At the rod end of an air cylinder, this cap seals the barrel, guides the 16 mm rod and locates the cylinder in a 12 mm bracket with a 30 H11 hole. From the barrel's end as datum, it fits a 40 mm bore with a 36 x 2 O-ring and holds a snap-in stop ring (31.9 mm across, 24 mm bore, 5.5 mm high, 33.4 x 1.4 mm bead at its foot), with its face 8.5 mm inside the barrel. It takes a 16 x 18 x 15 bush, a 16 x 24 x 5.5 rod seal with wiper and a G1/4 port. M6 tie rods on a 42 mm square end 9.5 mm in front of the datum. Their nuts, 9.7 mm across and 18.5 mm long, take 7 mm of rod, pull 5.4 kN each and must lie below the bracket's face. The rod's spanner flats start 39.5 mm in front. Pressure is 10 bar, 15 at proof; 1,500 are needed a year.

Bush, seal and spigot must run true to each other, so they are turned in one piece of 6061-T6, sawn from square bar and anodised black with the bush seat plugged.

The block is 55 mm square and 23 mm thick. Counterbores 20.5 mm deep leave a 2.5 mm floor, which puts the nuts 2 mm below the face. They also leave only 1.5 mm of wall at the cap's sides.

The boss is 29.9 mm across and 12 mm long, flush with the bracket and 4.5 mm short of the flats. It holds the seal in a 24 mm groove behind a 20 mm mouth. The bush is pressed in from inside against a 16.6 mm throat, so air pressure pushes it onto its shoulder.

The port drill, flat-ended because an ordinary point would run 3.5 mm further and cut the bush seat, stops 10.3 mm from the axis. There it opens into the 24 mm air pocket, but stays 0.9 mm clear of the bush seat's lead-in.

The part in FreeCAD (millimetres):

```python
"""Front cap."""

import math
import FreeCAD as App
import Part
from FreeCAD import Vector

BORE = 40
EDGE = 0.3
ROOT = 0.4  # radius in turned corners
LEAD_ANGLE = 20
LEAD_SLOPE = math.tan(math.radians(LEAD_ANGLE))
SQUEEZE, GROOVE_RATIO = 0.2, 1.35  # O-rings: share of the cord that is squeezed, groove width over cord
CAP_W, CAP_T, CAP_R, CAP_EDGE = 55, 23, 4, 0.4
TIE_PITCH = 42
SPIGOT_D, SPIGOT_L, SPIGOT_EDGE = BORE - 0.1, 6, 0.5
CAP_CORD = 2
CAP_GROOVE_D, CAP_GROOVE_W = BORE - 2 * CAP_CORD * (1 - SQUEEZE), CAP_CORD * GROOVE_RATIO
CAP_GROOVE_Z = -4.5
POCKET_D, POCKET_Z = 24, 12.5  # air pocket round the rod
RECESS_D, RECESS_L, UNDERCUT_D, UNDERCUT_W = 32, 3, 33.5, 1.5  # seat of the stop ring
RECESS_Z = RECESS_L - SPIGOT_L
PORT_D = 13.157
PORT_DRILL = 11.8
PORT_Z, SPOT_D, SPOT_L = CAP_T / 2, 21, 0.5  # spot face for the fitting's seal
PORT_THREAD_L, PORT_DRILL_L = SPOT_L + 12, 17.2  # 12 of full thread; the drill opens into the pocket
BOSS_D, BOSS_L = 30 - 0.1, 12  # d11 pilot for a 30 H11 hole in the bracket
NOSE_Z = CAP_T + BOSS_L
MOUTH_D, MOUTH_L = 20, 1.5
GLAND_D, GLAND_W = 24, 4.5  # groove for a 16 x 24 rod seal
GLAND_Z = NOSE_Z - MOUTH_L - GLAND_W
BUSH_D = 18
BUSH_L = 15
SEAT_LEAD = 1  # lead-in of the bush seat
THROAT_D = 16.6  # shoulder between bush and seal
COUNTERBORE_D = 10
TIE_HOLE_D, COUNTERBORE_L = 6.4, 20.5
ROD_SIZE = 16


def ring(inside, outside, start, length):
    """A plain ring along Z: the shape of a groove."""
    base = Vector(0, 0, start)
    return Part.makeCylinder(outside / 2, length, base).cut(Part.makeCylinder(inside / 2, length, base))


def rim(part, d, z):
    """The round edges of that diameter at that height."""
    return [
        e for e in part.Edges
        if isinstance(e.Curve, Part.Circle)
        and abs(2 * e.Curve.Radius - d) < 0.001
        and abs(e.Curve.Center.z - z) < 0.001
    ]


def make_cap_body():
    """Block, spigot, stop ring seat, air pocket and port."""
    cap = Part.makeBox(CAP_W, CAP_W, CAP_T, Vector(-CAP_W / 2, -CAP_W / 2, 0))
    cap = cap.makeFillet(CAP_R, [e for e in cap.Edges if e.BoundBox.ZLength > 1])
    cap = cap.makeChamfer(CAP_EDGE, [e for e in cap.Edges if e.BoundBox.ZLength < 0.001])
    cap = cap.fuse(Part.makeCylinder(SPIGOT_D / 2, SPIGOT_L, Vector(0, 0, -SPIGOT_L))).removeSplitter()
    cap = cap.makeChamfer(SPIGOT_EDGE, rim(cap, SPIGOT_D, -SPIGOT_L))
    cap = cap.makeFillet(ROOT, rim(cap, SPIGOT_D, 0))
    cap = cap.cut(ring(CAP_GROOVE_D, BORE, CAP_GROOVE_Z, CAP_GROOVE_W))
    cap = cap.cut(Part.makeCylinder(POCKET_D / 2, SPIGOT_L + POCKET_Z, Vector(0, 0, -SPIGOT_L)))
    cap = cap.cut(Part.makeCylinder(RECESS_D / 2, RECESS_L, Vector(0, 0, -SPIGOT_L)))
    cap = cap.cut(ring(POCKET_D, UNDERCUT_D, RECESS_Z - UNDERCUT_W, UNDERCUT_W)).removeSplitter()
    cap = cap.makeChamfer(EDGE, rim(cap, RECESS_D, -SPIGOT_L))
    profile = [  # port, by depth
        (0, 0), (SPOT_D / 2, 0), (SPOT_D / 2, SPOT_L), (PORT_D / 2 + EDGE, SPOT_L), (PORT_D / 2, SPOT_L + EDGE),
        (PORT_D / 2, PORT_THREAD_L), (PORT_DRILL / 2, PORT_THREAD_L), (PORT_DRILL / 2, PORT_DRILL_L), (0, PORT_DRILL_L),
        (0, 0),
    ]
    wire = Part.makePolygon([Vector(r, CAP_W / 2 - depth, PORT_Z) for r, depth in profile])
    port = Part.Face(wire).revolve(Vector(0, CAP_W / 2, PORT_Z), Vector(0, -1, 0), 360)
    return cap.cut(port)


cap = make_cap_body()
cap = cap.fuse(Part.makeCylinder(BOSS_D / 2, BOSS_L, Vector(0, 0, CAP_T))).removeSplitter()
cap = cap.makeFillet(ROOT, rim(cap, BOSS_D, CAP_T))
cap = cap.cut(Part.makeCylinder(THROAT_D / 2, NOSE_Z))
cap = cap.cut(Part.makeCylinder(MOUTH_D / 2, MOUTH_L, Vector(0, 0, NOSE_Z - MOUTH_L)))
cap = cap.cut(ring(ROD_SIZE, GLAND_D, GLAND_Z, GLAND_W))
cap = cap.cut(ring(ROD_SIZE, BUSH_D, POCKET_Z, BUSH_L))
cap = cap.cut(
    Part.makeCone(BUSH_D / 2 + SEAT_LEAD * LEAD_SLOPE, BUSH_D / 2, SEAT_LEAD, Vector(0, 0, POCKET_Z))
)
for x in (-TIE_PITCH / 2, TIE_PITCH / 2):
    for y in (-TIE_PITCH / 2, TIE_PITCH / 2):
        cap = cap.cut(Part.makeCylinder(TIE_HOLE_D / 2, CAP_T, Vector(x, y, 0)))
        cap = cap.cut(Part.makeCylinder(COUNTERBORE_D / 2, COUNTERBORE_L, Vector(x, y, CAP_T - COUNTERBORE_L)))
cap = cap.removeSplitter()
for d, z in (BOSS_D, NOSE_Z), (MOUTH_D, NOSE_Z), (COUNTERBORE_D, CAP_T), (TIE_HOLE_D, 0):
    cap = cap.makeChamfer(EDGE, rim(cap, d, z))

result = cap
Part.show(result)
```
